This is the main spring of a prosthetic foot, running from the ankle clamp to the toes; we need 1,200 a year. Measure from the leg's axis at sole level, with the heel to the rear. The clamp's upright face is 18.5 mm behind the axis, from 95 to 160 mm up, with M8 screws on the centre line at 109 and 147.5 mm. From 125 mm down the face curves forward on a 1,600 mm radius, by 0.3 mm at its lower edge; at 160 mm a 2 mm lip rests on the spring's top edge. Below, a heel spring bolts on with two M6 bolts, 83 mm ahead, 8 mm up and 16.5 mm either side of centre, on a face rising 9° rearward.

The shell leaves 72 mm of width and ends 173 mm ahead. The forefoot takes 1,530 N repeatedly and 3,750 N once, starting 120 mm ahead of the axis and free to roll back. It should give 25 mm under 1,226 N, let either side rise alone, and survive wet shoes beside metal fittings.

Large give at low weight points to carbon and epoxy, with most fibres within 30° of the blade's length. Matched dies hold the thickness, on which stiffness depends by the cube; outline, slit and holes are cut after curing.

A J shape gains spring length between clamp and sole. It is 8.5 mm thick at the shank, where the lever is 143 mm, and thins to 5.3 at the bolts and 2.9 at the toe. At the clamp's edge the net section is about 450 mm³, so 1,530 N gives 485 MPa of the laminate's 1,100. The bend below it is slightly worse: with 440 mm³, a lever of 138.5 mm and 6% more for its curvature, its inner face carries about 510 MPa. At 3,750 N the contact must have rolled back to about 103 mm ahead of the axis, or the keel breaks; a load test has to confirm that, and the give.

The 2.5 mm slit lets either toe blade rise alone; at the M6 bolts the heel spring's undivided front end ties the two sides together. The slit ends in the lower M8 hole, 14 mm inside the clamp, away from the clamp's edge. Outer glass plies separate carbon from metal on the faces; paint seals the cut edges, and must be whole in the holes and under the clamp's lip, where metal can touch them. The upper face's edges are broken by 0.6 mm.

The part in FreeCAD (millimetres):

```python
"""Keel."""

import FreeCAD as App
import Part
from FreeCAD import Vector
from math import atan2, copysign, cos, sin, tan

GLASS_T, WEAVE_T, PLY_T = 0.05, 0.2, 0.2  # cured: 50 g/m2 E-glass, 200 g/m2 3K plain weave, 200 g/m2 T700 tape
KEEL_PLIES = {"toe": 12, "seat": 24, "instep": 30, "shank": 40}  # stiffness category 5, for users to 125 kg
EDGE_BREAK = 0.6  # all round the upper faces
BLANK_MARGIN = 3  # the springs are cured this much larger, then trimmed


def laminate(plies):
    """The cured thickness over so many unidirectional plies."""
    return 2 * (GLASS_T + WEAVE_T) + plies * PLY_T


def other_face(corners, plies, side):
    """The face that lies so many plies above (side 1) or below (-1) each corner of a face; its rounds blend one thickness into the next."""
    ways = [atan2(b[1] - a[1], b[0] - a[0]) for a, b in zip(corners, corners[1:])]
    face = []
    for (x, z, *radius), count, before, after in zip(corners, plies, [ways[0], *ways], [*ways, ways[-1]]):
        thick, way, half = side * laminate(count), (before + after) / 2, (after - before) / 2
        face.append((x - thick * sin(way) / cos(half), z + thick * cos(way) / cos(half), *[r - copysign(1, half) * thick for r in radius]))
    return face


KEEL_T = laminate(KEEL_PLIES["seat"])
BOLT_PITCH = 33
BOLT_HOLE, HOLE_LEAD = 6.2, 0.4  # through the keel; countersink where a screw enters the laminate
SEAT_X, SEAT_Z, SEAT_SLOPE = -83, 8, 9
SEAT = App.Placement(Vector(SEAT_X, 0, SEAT_Z), App.Rotation(Vector(0, 1, 0), -SEAT_SLOPE))


def on_seat(along, above):
    """x and z of a point that is measured from the bolts, along the seat and square to it."""
    point = SEAT.multVec(Vector(along, 0, above))
    return point.x, point.z


TOE_X, TOE_Z = -161, 6.5
SHANK_X, SHANK_T, SHANK_TOP = 18.5, laminate(KEEL_PLIES["shank"]), 160
SHANK_BACK = SHANK_X + SHANK_T
FOOT_HALF, SHANK_HALF, SHANK_CORNER = 32, 18.5, 4
SLIT = 2.5
SEAT_END, INSTEP = (*on_seat(17, 0), 150), (-13, 24.5, 95)  # the heel spring follows the keel's underside between these
KEEL_LOWER = [(TOE_X, TOE_Z), (*on_seat(-44, 0), 200), SEAT_END, INSTEP, (SHANK_BACK, 40.5, 53), (SHANK_BACK, SHANK_TOP)]
KEEL_UPPER = other_face(KEEL_LOWER, [KEEL_PLIES[at] for at in ("toe", "seat", "seat", "instep", "shank", "shank")], 1)
TOE_PLAN = [(-75.5, SLIT / 2, 2), (-70.5, 11.5, 25), (-58.5, 25.5, 45), (-34, FOOT_HALF, 80)]  # one blade, on the seat's plane
BEND_SLOPE = 38  # the keel's taper is drawn on a plane that leans with the J
BEND = App.Placement(Vector(0, 0, 0), App.Rotation(Vector(0, 1, 0), -BEND_SLOPE))
TAPER_PLAN = [(-52, FOOT_HALF, 300), (11, 27.5, 400), (87, SHANK_HALF, 300)]
SCREW_Z = (147.5, 109)
SCREW_HOLE = 8.6
SIDE = App.Placement(Vector(0, 0, 0), App.Rotation(Vector(1, 0, 0), 90))  # side views are drawn in x and z


def rounded(corners):
    """Lines and arcs through a list of corners."""
    points = [Vector(c[0], c[1], 0) for c in corners]
    edges = []
    start = points[0]
    for before, point, after, corner in zip(points, points[1:], points[2:], corners[1:]):
        if len(corner) == 2:
            edges.append(Part.LineSegment(start, point).toShape())
            start = point
            continue
        radius = corner[2]
        back = (before - point).normalize()
        ahead = (after - point).normalize()
        half = back.getAngle(ahead) / 2
        arc_start = point + back * (radius / tan(half))
        arc_end = point + ahead * (radius / tan(half))
        arc_middle = point + (back + ahead).normalize() * (radius / sin(half) - radius)
        edges.append(Part.LineSegment(start, arc_start).toShape())
        edges.append(Part.Arc(arc_start, arc_middle, arc_end).toShape())
        start = arc_end
    edges.append(Part.LineSegment(start, points[-1]).toShape())
    return Part.Wire(edges)


def side_view(upper, lower):
    """A spring's section between its two moulded faces."""
    return Part.Face(rounded([*lower, *reversed(upper), lower[0]]))


def both_sides(corners):
    """An outline that is symmetric about the foot's centre line, from the corners of its +y half."""
    ring = [*corners, *[(c[0], -c[1], *c[2:]) for c in reversed(corners)]]
    return Part.Face(rounded([*ring, ring[0]]))


def prism(face, half, placement):
    """A face extruded to both sides of its plane, then placed."""
    solid = face.translated(Vector(0, 0, -half)).extrude(Vector(0, 0, 2 * half))
    return solid.transformed(placement.toMatrix())


def upper_rim(part, upper):
    """The edges that bound a spring's upper face."""
    section = rounded(upper)

    def lies_on(face):
        for edge in face.Edges:
            first, last = edge.ParameterRange
            p = edge.valueAt(first + 0.4 * (last - first))
            if section.distToShape(Part.Vertex(p.x, p.z, 0))[0] > 1e-3:
                return False
        return True

    edges = [edge for face in part.Faces if lies_on(face) for edge in face.Edges]
    return [edge for edge in edges if sum(edge.isSame(other) for other in edges) == 1]


def countersunk_hole(point, direction, radius, depth):
    """The cutter for a hole with a 90 degree lead, from a point on the surface into the laminate."""
    lead = Part.makeCone(radius + HOLE_LEAD, radius, HOLE_LEAD, point, direction)
    bore = Part.makeCylinder(radius, depth - HOLE_LEAD, point + direction * HOLE_LEAD, direction)
    return lead.fuse(bore)


reach = 2 * SHANK_TOP
keel = prism(side_view(KEEL_UPPER, KEEL_LOWER), FOOT_HALF + BLANK_MARGIN, SIDE)
keel = keel.common(prism(both_sides([(0, SLIT / 2), *TOE_PLAN, (reach, FOOT_HALF)]), reach, SEAT)).removeSplitter()
keel = keel.common(prism(both_sides([(-reach, FOOT_HALF), *TAPER_PLAN, (reach, SHANK_HALF)]), reach, BEND)).removeSplitter()
top_corners = [e for e in keel.Edges if e.CenterOfMass.z > SHANK_TOP - 0.01 and abs(e.CenterOfMass.y) > SHANK_HALF - 0.01]
keel = keel.makeFillet(SHANK_CORNER, top_corners)

# The lower screw's hole is the slit's round end, well inside the clamp and under the screw's 21 mm washer
slit = Part.makeBox(2 * reach, SLIT, 2 * min(SCREW_Z), Vector(-reach, -SLIT / 2, -min(SCREW_Z)))
keel = keel.cut(slit).removeSplitter()
keel = keel.makeChamfer(EDGE_BREAK, upper_rim(keel, KEEL_UPPER))

for z in SCREW_Z:
    keel = keel.cut(countersunk_hole(Vector(SHANK_BACK, 0, z), Vector(-1, 0, 0), SCREW_HOLE / 2, SHANK_T + 1))
seat_down = SEAT.Rotation.multVec(Vector(0, 0, -1))
for y in (-BOLT_PITCH / 2, BOLT_PITCH / 2):
    keel = keel.cut(countersunk_hole(SEAT.multVec(Vector(0, y, KEEL_T)), seat_down, BOLT_HOLE / 2, 2 * KEEL_T))

result = keel.removeSplitter()
Part.show(result)
```
